- The gripping surface of a robot thumb: soft, non-marking, able to hold small parts against either of two fingers.
- Datum: the tip joint's axis, heights toward the tip.
- Inside it is a metal tongue, 9 mm wide and 3 mm thick, that tapers to an end at 40.8 mm. It has 3.5 mm through holes at 22 and 30 mm.
- Between 13 and 17 mm the metal steps back to 5.3 mm behind the tongue's middle plane.
- The link below ends in corners that sweep 12.1 mm round the axis as the tip turns through 90°.
- It presses with about 3 N in a pinch and carries 0.1 kg. Use is dry and indoors.
- Volume: 10 a year.

Softness decides the material: silicone of Shore 5A, which gives round a small part and leaves no marks. Ten a year suits casting in a two-part mould with the metal tongue already in place. The silicone flows through the two holes and locks itself on, so the cap can't be pulled off the way a slipped-on sleeve could.

The base starts at 14.3 mm, 2.2 mm clear of the link's sweeping corners. The cap is 24 mm across at its widest and narrows to a point at 44.2 mm for picking up small things. That leaves 3.4 mm of silicone over the tongue's end. Near the widest part there is about 9 mm in front of the tongue and 6 mm on the side toward the fingers.

The sections are half ellipses, smoothly joined, so no sharp edge of silicone takes the pinch. A fine ridge runs up the front.

The part in CadQuery (millimetres):

```python
"""Thumb cap."""

import math
import cadquery as cq

EAR_T = 1.2
SHOULDER = 1.2
HORN_H = 3.2
HORN_FACE = SHOULDER + HORN_H
KEY_HOLE_D = 3.5
THUMB_CAP_MID = 1.5
THUMB_CAP_ROWS = [(14.3, -9.5, 9.5, 9.6, 7.8), (16.5, -12.2, 10.3, 10.3, 8.3), (20, -13.5, 10.4, 10.5, 8.5), (26, -12.6, 10.1, 10.5, 8.5),
                  (32, -10.5, 9, 10, 7.8), (36, -8.2, 7.6, 8, 6.5), (40, -4.8, 5.5, 5, 4.4), (43, -1.7, 3.1, 2.4, 2.2),
                  (44.2, 0.2, 1.4, 0.6, 0.6)]   # height, left, right, front, back
THUMB_SEAM, THUMB_SEAM_R = [(-3.6, 16), (-1.9, 29)], 0.25   # fine ridge on the cap's front, from just above its base: x, z of its two ends
THUMB_NECK, THUMB_RISER, THUMB_TONGUE_Y = 9, (13, 17), (0, 3)   # tongue inside the cap
THUMB_TONGUE_TIP = [(0.5, 34, 4), (0.6, 39, 1.8), (-0.5, 33.5, 4)]   # it tapers into the cap's point: x, z, radius
THUMB_KEY_HOLES = (22, 30)
ARM_T = 3
THUMB_TOP = EAR_T / 2                   # the two case tops lie this far behind and before y = 0


def across(y):
    """Workplane with x and z, at depth y; extrusions run toward the palm side."""
    return cq.Workplane("XZ", origin=(0, y, 0))


def belt(plane, circles):
    """Outline stretched anticlockwise round (u, v, radius); radius 0 is a corner, and the first is one."""
    def normal(a, b):
        angle = math.atan2(b[1] - a[1], b[0] - a[0]) - math.acos((a[2] - b[2]) / math.dist(a[:2], b[:2]))
        return angle % math.tau
    outline = plane.moveTo(*circles[0][:2])
    for k, (u, v, r) in enumerate(circles[1:], 1):
        start, end = normal(circles[k - 1], circles[k]), normal(circles[k], circles[(k + 1) % len(circles)])
        sweep = (end - start) % math.tau
        first, middle, last = [(u + r * math.cos(start + f * sweep), v + r * math.sin(start + f * sweep)) for f in (0, 0.5, 1)]
        outline = outline.lineTo(*first)
        if r:
            outline = outline.threePointArc(middle, last)
    return outline.close()


def oval(z, left, right, mid, front, back):
    """Section of a cap at height z: two half ellipses that meet on the line y = mid."""
    centre, half, arcs = cq.Vector((left + right) / 2, mid, z), (right - left) / 2, []
    for a, depth in ((half, back), (-half, -front)):
        points = [centre + cq.Vector(a * math.cos(k * math.pi / 12), depth * math.sin(k * math.pi / 12), 0) for k in range(13)]
        way = cq.Vector(0, depth * math.pi / 12, 0)
        arcs.append(cq.Edge.makeSpline(points, tangents=[way, way * -1], parameters=[float(k) for k in range(13)], scale=False))
    return cq.Wire.assembleEdges(arcs)


THUMB_CORE_Y = HORN_FACE - THUMB_TOP


def make_thumb_core():
    """Riser and tongue that fill the cap's pocket, with the key holes."""
    half = THUMB_NECK / 2
    front, back = THUMB_TONGUE_Y
    riser = cq.Workplane("XY", origin=(0, front, THUMB_RISER[0])).box(
        THUMB_NECK, THUMB_CORE_Y + ARM_T - front, THUMB_RISER[1] - THUMB_RISER[0], centered=(True, False, False))
    tongue = belt(across(front), [(-half, THUMB_RISER[0], 0), (half, THUMB_RISER[0], 0), *THUMB_TONGUE_TIP]).extrude(front - back)
    keys = across(front).pushPoints([(0, z) for z in THUMB_KEY_HOLES]).circle(KEY_HOLE_D / 2).extrude(front - back)
    return riser.union(tongue).cut(keys)


def thumb_skin():
    """Outside of the pointed thumb cap."""
    body = cq.Solid.makeLoft([oval(z, left, right, THUMB_CAP_MID, front, back) for z, left, right, front, back in THUMB_CAP_ROWS])
    low, high = (cq.Vector(x, THUMB_CAP_MID, z) for x, z in THUMB_SEAM)
    on_front = []
    for k in range(7):
        start = low + (high - low) * (k / 6)
        inside = cq.Edge.makeLine(start, start - cq.Vector(0, 20, 0)).intersect(body)
        on_front.append(min((v.Center() for v in inside.Vertices()), key=lambda p: p.y))
    path = cq.Edge.makeSpline([p + cq.Vector(0, THUMB_SEAM_R / 3, 0) for p in on_front])
    seam = cq.Workplane(cq.Plane(origin=path.positionAt(0), normal=path.tangentAt(0))).circle(THUMB_SEAM_R).sweep(path)
    return cq.Workplane(obj=body).union(seam)


result = thumb_skin().cut(make_thumb_core())
```
